One removable part closes the top of a fuse tube, carries the fuse link and brings it 100 A. Datum is the seat in the tube's metal end, measured down into the tube.

The seat is the floor of a 15.5 mm recess. Below it an M12 × 1.5 thread runs 8.5 mm deep, then the tube's bore is 13 mm. The link has a 1/4-28 UNF stud, 9 mm long, and its shoulder must hang 58.5 mm down. Above the seat a moving contact comes as close as 8 mm, and prongs on two sides leave a gap of 15.6 mm.

A line worker removes the part on the ground for every new link, so it must stand repeated tightening with a common tool. The link pulls with up to 45 N. Gas pressure acts from below during a fault, and none should escape here. 20,000 a year.

Current, strength and repeated tightening call for a hard copper, so I use CuCr1Zr, silver-plated. Cold heading forms head and shank from wire with little waste, and the M12 × 1.5 thread is rolled.

The head is 15 mm in diameter and 6 mm high, which fits the recess and stays 2 mm below the contact. An 8 mm hexagon socket, 4.5 mm deep, takes an ordinary key where prongs leave no room for a spanner. The head tightens on its shoulder, to close the tube and pass the current through about 64 mm² of flat face. The mating thread, 10.4 mm at its crests, runs right up to the seat, so the last 1.5 mm under the head is a neck turned down to 10 mm, like the rod. Left at the 11 mm of the thread's blank, it would be 0.6 mm too thick and jam before the shoulder lands.

Below the thread a 10 mm rod reaches down 58.5 mm, with 1.5 mm of air to the bore. Its 78 mm² carry 1.3 A/mm². The end is tapped 1/4-28 UNF, 11 mm deep, so the 9 mm stud reaches its shoulder before it bottoms.

The part in OpenSCAD (millimetres):

```openscad
// Cap. z runs up the tube; the seat, which is the brief's datum, is at z = CAP_SEAT.

$fn = 96;

TUBE_TOP = 230;
CAP_SEAT = 238.5;
CAP_D = 15;
CAP_T = 6;
CAP_THREAD = 12;
CAP_NECK = 10;  // clears the mating thread's crests, so that the shoulder lands
CAP_SOCKET = [8, 4.5];  // across flats, depth
// arc-shortening rod, tapped 1/4-28 UNF for an IEEE C37.42 link with a removable button
ROD_D = 10;
ROD_FOOT = 180;
LINK_THREAD = 6.35;
LINK_STUD = 9;
RUN_OUT = 1.6;  // pitches drilled past a thread
LINK_PITCH = 0.907;
FINE = 1.5;  // pitch of the cap's M12 thread
CAP_FILLET = 0.5;
eps = 0.01;

// A tapped hole that runs up from the origin.
module tapped(d, depth, pitch) {
    translate([0, 0, -eps]) {
        cylinder(d = d, h = depth + eps);
        cylinder(d = d - pitch, h = depth + RUN_OUT * pitch + eps);
    }
}

// The radius of a shank before its thread is rolled.
function blank_r(d, pitch) = round((d - 0.65 * pitch) / 2 * 100) / 100;

CAP_SHANK = [
    [0, ROD_FOOT],
    [ROD_D / 2, ROD_FOOT],
    [ROD_D / 2, TUBE_TOP - 1],
    [blank_r(CAP_THREAD, FINE), TUBE_TOP],
    [blank_r(CAP_THREAD, FINE), CAP_SEAT - FINE],
    [CAP_NECK / 2, CAP_SEAT - FINE],
    [CAP_NECK / 2, CAP_SEAT]
];

CAP_HEAD = [
    [CAP_D / 2, CAP_SEAT],
    for (i = [0 : 24])
        [CAP_D / 2 - CAP_FILLET + CAP_FILLET * cos(i * 90 / 24),
         CAP_SEAT + CAP_T - CAP_FILLET + CAP_FILLET * sin(i * 90 / 24)],
    [0, CAP_SEAT + CAP_T]
];

// tightened on its shoulder between the prongs; it carries the link on its rod
module cap() {
    difference() {
        union() {
            rotate_extrude()
                polygon(concat(CAP_SHANK, CAP_HEAD));
            translate([0, 0, TUBE_TOP])
                cylinder(d = CAP_THREAD, h = CAP_SEAT - FINE - TUBE_TOP);
        }
        translate([0, 0, CAP_SEAT + CAP_T - CAP_SOCKET[1]])
            cylinder(r = CAP_SOCKET[0] / 2 / cos(30), h = CAP_SOCKET[1] + eps, $fn = 6);
        translate([0, 0, ROD_FOOT])
            tapped(LINK_THREAD, LINK_STUD + 2, LINK_PITCH);
    }
}

cap();
```
